A gripper's drive sits in an open well between its three jaws, and users should see a closed, nearly flush face there. Measure from the gripper's axis and its front face.

The well has a round recess, 37.8 mm in diameter and 1.5 mm deep. Three M3 threads lie in its floor at radius 13, midway between the jaws, for countersunk screws with 5.5 mm heads that have a 0.4 mm rim.

The jaws are at 90°, 210° and 330°, stand 3 mm above the face and are 9.5 mm wide. Their inner ends move between radius 14.2 and 10.2. Parts of the jaws also slide just 0.37 mm under the recess floor, so nothing may hang below it.

There is no working load, only handling. The place is dry, at 5 to 80 °C. We build 1,200 grippers a year, one cover in each.

With no load to carry, this is a flat plate that fills the recess: 1.5 mm stainless 304, which needs no paint or plating. Its outline has only arcs and straight cuts. At 1,200 a year I laser-cut it and save a punching die.

The disc is 37.2 mm across, leaving 0.3 mm all round. Three notches let the jaws through. They are 10.4 mm wide, 0.45 mm clear on each side of a jaw, and end at radius 9.7, so a closed jaw stops 0.5 mm short. The notches run out through the rim, because the jaws always stand across it.

Three 3.6 mm holes at radius 13 are countersunk to 5.7 mm. That sinks the cone of each screw head but leaves its rim 0.3 mm above the face, well under the jaws' 3 mm. The underside stays flat, clear of the jaws sliding beneath.

The model, in build123d:

```python
"""Centre cover. The origin is on the gripper's axis at the recess floor, under the cover; the gripper's front face is at z = 1.5."""

import math
from build123d import *

JAW_ANGLES = (90, 210, 330)
FLANK_ANGLES = tuple(a - 60 for a in JAW_ANGLES)
COVER_D = 37.2
COVER_T = 1.5
NOTCH_W, NOTCH_R = 10.4, 9.7  # the closed jaws stop 0.5 short of the notches' ends
COVER_SCREW_R = 13
COVER_HOLE_D, COVER_SINK_D = 3.6, 5.7


def polar(radius, angle, across=0):
    """The point at that radius and angle, moved sideways (anticlockwise) by across."""
    c, s = math.cos(math.radians(angle)), math.sin(math.radians(angle))
    return (radius * c - across * s, radius * s + across * c)


with BuildPart() as cover:
    with BuildSketch():
        Circle(COVER_D / 2)
        with PolarLocations(NOTCH_R, 3, JAW_ANGLES[0]):
            Rectangle(COVER_D, NOTCH_W, align=(Align.MIN, Align.CENTER), mode=Mode.SUBTRACT)
    extrude(amount=COVER_T)
    with Locations(*((*polar(COVER_SCREW_R, a), COVER_T) for a in FLANK_ANGLES)):
        CounterSinkHole(COVER_HOLE_D / 2, COVER_SINK_D / 2, counter_sink_angle=90)

result = cover.part
```
